Each year 400,000 of these free-running wheels carry the rear of a small floor robot at 0.16 m/s over tiles and wood. Each turns on a fixed 2 mm steel pin, 11 mm above the floor, in a pocket 24 mm across that is centred on the pin, 9.2 mm wide at the pin and 8.9 mm at its roof; dust gets in. The load is about 0.6 N in running and 2.5 N when a user pushes down the robot's rear, and the robot turns often, so the wheel is also dragged sideways.

The wheel only rolls and needs no grip, so a single ABS moulding will do, without tyre or bearing. The pin's height sets its diameter at 22 mm, which leaves 1 mm all round in the pocket.

The bore is 2.15 mm, loose enough for some dust. The hub is 8.6 mm long, so 2.5 N gives only 2.5 / (2 x 8.6) = 0.15 MPa on the pin. The hub also stands 0.8 mm proud of the rim on both sides. So only its small end faces can rub on the pocket, and the rim stays clear.

The tread is 7 mm wide and crowned by 0.3 mm, so that it touches the floor near its middle and scrubs less in a turn. The mould parts at that crown. A central web of 1.2 mm joins hub and rim and keeps the sections thin.

The model, in build123d:

```python
"""Rear wheel. The pin's axis is z here, and the wheel's middle is at the origin."""

from build123d import *

WALL = 1.2
LEAD = 0.3  # lead-in chamfer
RUN_D = 2.15
REAR_D = 22
REAR_W = 7

r, half = REAR_D / 2, REAR_W / 2
side = [(RUN_D / 2, half + 0.5), (RUN_D / 2 + LEAD, half + 0.8), (2.2, half + 0.8), (2.3, WALL / 2), (r - 1.5, WALL / 2), (r - 1.4, half), (r - 0.3, half)]
with BuildPart() as wheel:
    with BuildSketch(Plane.XZ):
        with BuildLine():
            Polyline(*[(u, -v) for u, v in side[::-1]], *side)
            ThreePointArc(side[-1], (r, 0), (r - 0.3, -half))  # crowned tread
        make_face()
    revolve(axis=Axis.Z)

result = wheel.part
```
